Weld spatter flies up between the arms of a spot welding gun, towards its pivot, hoses and actuator. This part shields them.
- It mounts on a flat face 421 mm above the weld point. The datum is the point on that face straight above the weld; u runs across the gun, v towards the fixed arm.
- The face has four M6 threads, at u = ±52 mm and v = -10 and 16 mm.
- The gun's frame is 180 mm wide across u; hoses and cables run just outside it.
- The moving jaw comes to v = -75 mm when shut on new electrode caps. It turns on a pivot 666 mm above the weld, and shuts further as the caps wear, by about 6 mm each. The fixed arm's mounting starts at v = 98 mm.
- Sheets being welded must be able to enter 350 mm past the weld point, towards this face.
- Hot spatter at every weld, some water. It will be replaced as it wears.
- 1,000 a year, plus spares.

This is a wear part, so it should be cheap and quick to change. A flat rectangle of 3 mm mild steel, laser-cut, stands hot drops that would mark or melt a plastic guard. Four M6 screws hold it.

It measures 250 by 135 mm. Across the gun it overhangs the 180 mm frame by 35 mm each side, which shades the hoses there. The other way it reaches 70 mm past the weld towards the fixed arm, but only 65 mm towards the jaw. That leaves 10 mm to the jaw when it shuts on new caps, and the jaw only moves away as it opens.

Worn caps let it shut further. The plate lies 248 mm below the jaw's pivot and the weld 666 mm, so 6 mm off each cap brings the jaw 12 x 248 / 666 = 4.5 mm nearer. The arms bend by some 3 mm under the weld force, which adds 1.1 mm. Of the 10 mm, 4.4 mm are then left. With 70 mm on this side too, the plate would be in the jaw's way by about 0.6 mm, and take force from the weld.

Plate and screw heads together stand 9 mm proud of the face, so a sheet can enter 412 mm past the weld point.

Tumbling takes off the burrs, and powder coating keeps rust away until spatter wears it. The plate has no bends, so a spare can be cut from any offcut.

The model, in build123d:

```python
"""Spatter guard."""

import math
from collections import namedtuple
from build123d import *

AXES = {"X": ((0, 1, 0), (0, 0, 1), (1, 0, 0)), "Y": ((1, 0, 0), (0, 0, 1), (0, 1, 0)), "Z": ((1, 0, 0), (0, 1, 0), (0, 0, 1))}
CLEAR = {3: 3.4, 4: 4.5, 5: 5.5, 6: 6.6, 8: 9, 10: 11, 12: 13.5, 16: 17.5, 20: 22}
Holes = namedtuple("Holes", "spots d depth pitch through reamed pointed", defaults=(0, False, False, False))
Flat = namedtuple("Flat", "spots length width depth")  # an oblong face
Lead = namedtuple("Lead", "spots d depth")  # the cone at the mouth of a bore, over which an O-ring slides in
DRILL_POINT = 118
LEAD_ANGLE = 30  # the slimmest that a chamfer mill cuts


def point(axis, level, u=0, v=0):
    a, b, c = map(Vector, AXES[axis])
    return a * u + b * v + c * level


def spot(way, level, u=0, v=0):
    along, _, out = map(Vector, AXES[way[1]])
    return Plane(point(way[1], level, u, v), along, out if way[0] == "+" else -out).location


def spots(way, level, *places):
    return [spot(way, level, *place) for place in places or [(0, 0)]]


def grid(us, vs):
    return [(u, v) for u in us for v in vs]


def oblong(u0, u1, v0, v1, radius=0):
    return [(u0, v0, radius), (u1, v0, radius), (u1, v1, radius), (u0, v1, radius)]


def clear(places, m, depth):
    return Holes(places, CLEAR[m], depth, through=True)


PLATE_T = 3
# The edge at -v stands further back, since the jaw shuts further on worn caps
GUARD, GUARD_SCREWS = oblong(-125, 125, -65, 70, 5), grid((-52, 52), (-10, 16))
GUARD_CUTS = [clear(spots("+Z", PLATE_T, *GUARD_SCREWS), 6, PLATE_T)]


def edges_of(corners):
    """The outline as (start, middle or None, end): arcs and lines."""
    points, arcs = [Vector(*c[:2]) for c in corners], []
    for k, here in enumerate(points):
        radius = corners[k][2] if len(corners[k]) > 2 else 0
        back, on = (points[k - 1] - here).normalized(), (points[(k + 1) % len(points)] - here).normalized()
        half = math.radians(back.get_angle(on)) / 2
        reach = radius / math.tan(half)
        arcs.append((here + back * reach, here + (back + on).normalized() * (radius / math.sin(half) - radius) if radius else None, here + on * reach))
    edges = []
    for arc, following in zip(arcs, arcs[1:] + arcs[:1]):
        edges += [arc] * (arc[1] is not None) + [(arc[2], None, following[0])] * ((arc[2] - following[0]).length > 1e-6)
    return edges


def sketch(corners, plane):
    with BuildSketch(plane) as drawn:
        with BuildLine():
            for start, middle, end in edges_of(corners):
                Line(start, end) if middle is None else ThreePointArc(start, middle, end)
        make_face()
    return drawn.sketch


def across(axis, level):
    u, v, _ = map(Vector, AXES[axis])
    return Plane(point(axis, level), u, u.cross(v))


def inset(corners, by, least=2):
    """The outline moved inward."""
    points = [Vector(*c[:2]) for c in corners]
    turn = math.copysign(1, sum(a.cross(b).Z for a, b in zip(points, points[1:] + points[:1])))
    normals = [Vector(0, 0, turn).cross(b - a).normalized() for a, b in zip(points, points[1:] + points[:1])]
    moved = [p + (normals[k - 1] + normals[k]) * (by / (1 + normals[k - 1].dot(normals[k]))) for k, p in enumerate(points)]
    radii = [c[2:] and c[2] and max(c[2] - by * math.copysign(1, turn * normals[k - 1].cross(normals[k]).Z), least) for k, c in enumerate(corners)]
    return [(p.X, p.Y, radius or 0) for p, radius in zip(moved, radii)]


def slab(axis, corners, start, end, draft=0, edge=0, mode=Mode.ADD):
    """The outline drawn out along the axis; it narrows by the draft, and its far edge is rounded."""
    with BuildPart() as solid:
        if draft:
            loft([sketch(corners, across(axis, start)), sketch(inset(corners, abs(end - start) * math.tan(math.radians(draft)), edge + 2), across(axis, end))], ruled=True)
        else:
            extrude(sketch(corners, across(axis, start)), abs(end - start), dir=point(axis, end - start).normalized())
        if edge:
            fillet(solid.faces().sort_by(Axis((0, 0, 0), AXES[axis][2]))[-1 if end > start else 0].edges(), edge)
    add(solid.part, mode=mode)


def cutter(cut):
    """What a flat, lead-in, seat or hole takes away. A blind thread has its tap drill's hole three pitches deeper."""
    if isinstance(cut, Flat):
        return Solid.make_box(cut.length, cut.width, cut.depth, Plane((-cut.length / 2, -cut.width / 2, -cut.depth)))
    flare = cut.depth * math.tan(math.radians(LEAD_ANGLE)) if isinstance(cut, Lead) else 0
    profile = [(0, 0), (cut.d / 2 + flare, 0), (cut.d / 2, -cut.depth)]
    if isinstance(cut, Holes) and cut.pitch and not cut.through:
        profile += [((cut.d - cut.pitch) / 2, -cut.depth - deeper) for deeper in (0, 3 * cut.pitch)]
    tip = cut.d / 2 / math.tan(math.radians(DRILL_POINT / 2)) if isinstance(cut, Holes) and cut.pointed else 0
    return Solid.revolve(sketch([*profile, (0, profile[-1][1] - tip)], Plane.XZ).face(), 360, Axis.Z)


def machine(cuts):
    add([place * shape for cut in cuts for shape in [cutter(cut)] for place in cut.spots], mode=Mode.SUBTRACT)


axis = "Z"
outline = GUARD
start = 0
end = PLATE_T
cuts = GUARD_CUTS
windows = ()

with BuildPart() as part:
    slab(axis, outline, start, end)
    for window in windows:
        slab(axis, window, start, end, mode=Mode.SUBTRACT)
    machine(cuts)

result = part.part
```
